We need the piece under the track carriage that meets the end buffers and trips the limit switches. Datum: the carriage's underside, x across and y along the travel.

- Carriage: four 17.5 holes at x ±35, y ±60. The screw heads seat 32 above the underside.
- Buffers: rubber, 125 across, one at each end of the track, on x = 0 and 90 below the datum. An overrun presses one in by 41 with about 66 kN.
- Switches: M18 inductive, 8 range, facing up at x = 30, 154 below the datum. Each stands 120 ahead of its buffer's free face. It must stay covered until the buffer is fully pressed, and must never be touched.

It works dry, under bellows. 25 a year.

A plain block does both jobs. I saw it from S355 bar, 120 x 180 x 150, drill and tap it, and blacken it.

The height follows from the switches: 150 leaves a gap of 4, half their range. The length follows too. With the buffer pressed in, the switch's centre is 120 + 41 = 161 behind the leading face and its far edge is at 170, so 180 still covers it. The 120 width backs nearly all of the buffer.

The push acts 90 below the joint: 66 kN x 0.09 = 5.9 kNm. Tipping about the block's rear edge, that loads each screw of the leading pair with about 19 kN, well within an M16. The four threads are blind and 32 deep, so the underside that the switches see stays unbroken.

CAD program (CadQuery, mm):

```python
"""Striker."""

import cadquery as cq

PITCH = 2

STRIKER = (120, 180, 150)
STRIKER_SCREWS = (70, 120)
SCREW_D, SCREW_DEPTH = 16, 32

striker = (
    cq.Workplane("XY")
    .rect(*STRIKER[:2])
    .extrude(-STRIKER[2])
    .faces(">Z")
    .workplane()
    .rect(*STRIKER_SCREWS, forConstruction=True)
    .vertices()
    .cboreHole(SCREW_D - PITCH, SCREW_D, SCREW_DEPTH, depth=SCREW_DEPTH + 2 * PITCH)
)

result = striker
```
